- Job: the removable front shell of a small belly-landing UAV. It covers pack and controller, and lets cooling air in.
- Datum: x aft from the aircraft's tip, y from the centreline, z up from the belly.
- Behind it, at x = 220, stands the fuselage: 50 mm wide, 25 mm high, corner radii 5 mm below and 3.5 mm above. The outsides must run flush.
- Inside lies a fixed tray from x = 5.4, its underside at z = 1.2, 38.4 mm wide (20.8 mm at its tip). Its cheeks guide the shell at y = ±23.85 from x = 213.
- Pack: x = 21 to 151, 30 mm wide, top at z = 14.8; its strap reaches z = 17.2.
- Trim weights: x = 5.5 to 17.1, 19 mm wide, top at z = 8.4.
- Controller: x = 178 to 228, 35 mm wide, plugs up to z = 16.2; from x = 207 its leads arch up to about z = 21.6.
- The tray's side ribs, at y = ±17.9 to ±19.2, rise from z = 9 at x = 160 through 13.8 at x = 184 and 19.6 at x = 200 to 23.8 at x = 214. The roots of the pips' springs stand out to y = ±22.4 at x = 200.
- Sprung conical pips push outward at x = 216.5, z = 8.15 and 16.65, on both sides.
- It comes off forwards, by hand, at every pack change.
- Landing at 15 g presses about 17 N of pack and weights onto its floor.
- Outdoor use; 60 °C in a parked car.
- 200 a year.

The shell must be light, slide over a full tray and take the first touch on grass. I print it in PETG, which stands 60 °C, with a 1 mm wall.

It stands on its open rear end, so the 22 mm dome closes last. The belly is flat, which lets the tray rest on it in a landing. The section is a low arch of 45 × 20 mm over the pack. From x = 168 it widens and rises to the fuselage's 50 × 25 mm, and the last 6 mm run straight to meet it flush.

The dome is 3.9 mm thick at the tip, where it strikes first. A 12 × 4.5 mm inlet passes through it, and a shallow step inside lets the printer close the dome round the inlet in two bridges. Two 2.2 mm holes a side take the pips, whose cones centre themselves and slide out under a firm pull.

The part in CadQuery (millimetres):

```python
"""Nose."""

import math
import cadquery as cq

WALL = 1.0  # fuselage skin
NOSE = (22.5, 0, 20, 3, 22, 15)
BOX = (25, 0, 25, 5, 3.5, 3.5)
HALF = BOX[0]
DOME_L, DOME_TIP_Z = 22, 4.5
SHOULDER = ((168, 0), (176, 0.06), (184, 0.2), (192, 0.38), (200, 0.59), (207, 0.79), (214, 1))  # x, share of the way from NOSE to BOX
NOSE_ROOM = ((4.6, 11.6, 12.2), (9, 16.4, 15.6), (13, 19.1, 17.4), (17, 20.7, 18.5))  # x, half width, roof
INLET_W, INLET_H, INLET_Z = 12, 4.5, 9.5  # cooling air for pack and speed controller, which leaves through the motor
NOSE_END = 220
NOSE_PIN_X, NOSE_PIN_Z, NOSE_PIN_PITCH, NOSE_PIN_D = 216.5, 12.4, 8.5, 2.2


def along_x(wire, length):
    return cq.Solid.extrudeLinear(wire, [], cq.Vector(length, 0, 0))


def quarter(x, start, corner, end):
    """A quarter ellipse from start to end, tangent to the sides that meet at corner."""
    (sy, sz), (ky, kz), (ey, ez) = start, corner, end
    stretch = cq.Matrix([
        [0, 0, 1, x],
        [ky - ey, ky - sy, 0, sy + ey - ky],
        [kz - ez, kz - sz, 0, sz + ez - kz],
    ])
    return cq.Edge.makeCircle(1, angle1=0, angle2=90).transformGeometry(stretch)


def hull(x, half, belly, top, low, across, high):
    """A fuselage section: flat belly and sides, round lower corners, elliptic upper ones."""
    corners = [((half - low, belly), (half, belly), (half, belly + low)), ((half, top - high), (half, top), (half - across, top)),
               ((across - half, top), (-half, top), (-half, top - high)), ((-half, belly + low), (-half, belly), (low - half, belly))]
    edges = []
    for before, corner in zip(corners[-1:] + corners, corners):
        edges.append(cq.Edge.makeLine(cq.Vector(x, *before[2]), cq.Vector(x, *corner[0])))
        edges.append(quarter(x, *corner))
    return cq.Wire.assembleEdges(edges)


def inset(section, wall):
    half, belly, top, *radii = section
    return (half - wall, belly + wall, top - wall, *(r - wall for r in radii))


def dome_section(angle):
    x, full = DOME_L * (1 - math.cos(math.radians(angle))), math.sin(math.radians(angle))
    half, _, top, low, across, high = NOSE
    belly = low - math.sqrt(low ** 2 - max(low - x, 0) ** 2)
    return hull(x, half * full, belly, DOME_TIP_Z + (top - DOME_TIP_Z) * full, low * full, across * full, high * full)


def shoulder_sections(wall):
    return [hull(x, *inset([a + (b - a) * share for a, b in zip(NOSE, BOX)], wall)) for x, share in SHOULDER]


def body(wall):
    """The fuselage behind the dome, wall inside its skin."""
    return [
        along_x(hull(DOME_L, *inset(NOSE, wall)), SHOULDER[0][0] - DOME_L),
        cq.Solid.makeLoft(shoulder_sections(wall)),
        along_x(hull(SHOULDER[-1][0], *inset(BOX, wall)), NOSE_END - SHOULDER[-1][0]),
    ]


nose = cq.Workplane(obj=cq.Solid.makeLoft([dome_section(angle) for angle in range(6, 91, 7)]))
for piece in body(0):
    nose = nose.union(piece)
for piece in body(WALL):
    nose = nose.cut(piece)

room = [hull(x, half, WALL, roof, 2, half - 0.5, roof - 5) for x, half, roof in NOSE_ROOM]
nose = nose.cut(cq.Solid.makeLoft([*room, hull(DOME_L, *inset(NOSE, WALL))], True))

ceiling = NOSE_ROOM[0][0]
inlet = (
    cq.Workplane("YZ", origin=(0, 0, INLET_Z))
    .rect(INLET_W, INLET_H)
    .extrude(ceiling)
    .edges("|X")
    .fillet(1)
)
nose = nose.cut(inlet)

# the dome closes round the inlet in two bridges
gap = cq.Workplane("XY", origin=(ceiling - 0.6, 0, WALL)).box(
    0.6, INLET_W, INLET_Z + INLET_H / 2 - WALL, centered=(False, True, False)
)
nose = nose.cut(gap)

pins = (
    cq.Workplane("XZ", origin=(NOSE_PIN_X, 0, NOSE_PIN_Z))
    .pushPoints([(0, -NOSE_PIN_PITCH / 2), (0, NOSE_PIN_PITCH / 2)])
    .circle(NOSE_PIN_D / 2)
    .extrude(HALF, both=True)
)
nose = nose.cut(pins)

result = nose
```
